We need a lid for a benchtop heat sealer. If the power fails during a seal, someone has to open it and turn a pulley by hand to free the plate, so it must come off with very few screws and without disturbing the rest of the case.

All positions are in mm: x from the middle, y back from the front moulding's rear edge, z from the bench. Two edge strips run front to back up to y 260. Each has a slot facing inwards, open at x ±72 and closed at x ±75, from z 359.5 to 361.1. Below the slots, the strips' inner edges are at x ±71. The slots are open at the rear. The rear panel's outer face is at y 259.0 and has M3 threads at x ±45, z 352.

The lid is wiped with 70% ethanol and has to be earthed. Quantity: 1,000 a year.

The strips already hold a sheet on both long sides, so the lid can slide in from the rear and needs fixing only there. Two screws out, and it pulls off backwards.

It is 1.21 mm steel, laser cut, folded once and powder coated. With its coat it still runs freely in slots 1.6 mm high. The sheet is 149 mm wide, so each edge reaches 2.5 mm into its slot and has 0.5 mm left at the bottom. The front edge stops 0.3 mm short of the moulding.

At the rear, a 15 mm lip folds down onto the outside of the rear panel, with two 3.4 mm holes for the M3 screws. The lip is only 140 mm wide, because the strips run 1 mm past the panel. At full width it would hit their ends; now it passes between their inner edges with 1 mm each side. The holes start 4.6 mm below the bend, so folding leaves them round.

The powder coat insulates, so a toothed lock washer goes under each screw head. It bites through to the steel and earths the lid through the screw to the rear panel, which has an earth lead.

The part in CadQuery (millimetres):

```python
"""Top cover. z = 0 is its upper face, 360.7 above the bench; x and y are as in the brief."""

import math

import cadquery as cq

STRIP_X = 72
COVER_TOP = 360.7
COVER_LAP = 2.5
T_PANEL = 1.52
T_TOP = 1.21
BACK = 257.5
TOP_SCREWS = [(-45, 352), (45, 352)]
CLEAR = {3: 3.4, 4: 4.5, 5: 5.5}

t, rear = T_TOP, BACK + T_PANEL + T_TOP
r = t
bend_y, bend_z = rear - r - t, -r - t
mid = math.sqrt(0.5)

panel = cq.Workplane("XY").box(
    2 * (STRIP_X + COVER_LAP), bend_y - 0.3, t, centered=(True, False, False)
).translate((0, 0.3, -t))

# A square bend and its leg
flange = (
    cq.Workplane("YZ")
    .moveTo(rear - t, -15)
    .lineTo(rear, -15)
    .lineTo(rear, bend_z)
    .threePointArc(
        (bend_y + (r + t) * mid, bend_z + (r + t) * mid), (bend_y, 0)
    )
    .lineTo(bend_y, -t)
    .threePointArc((bend_y + r * mid, bend_z + r * mid), (rear - t, bend_z))
    .close()
    .extrude(STRIP_X - 2, both=True)
)

holes = (
    cq.Workplane("XZ", origin=(0, rear, 0))
    .pushPoints([(x, z - COVER_TOP) for x, z in TOP_SCREWS])
    .circle(CLEAR[3] / 2)
    .extrude(t)
)

result = panel.union(flange).cut(holes)
```
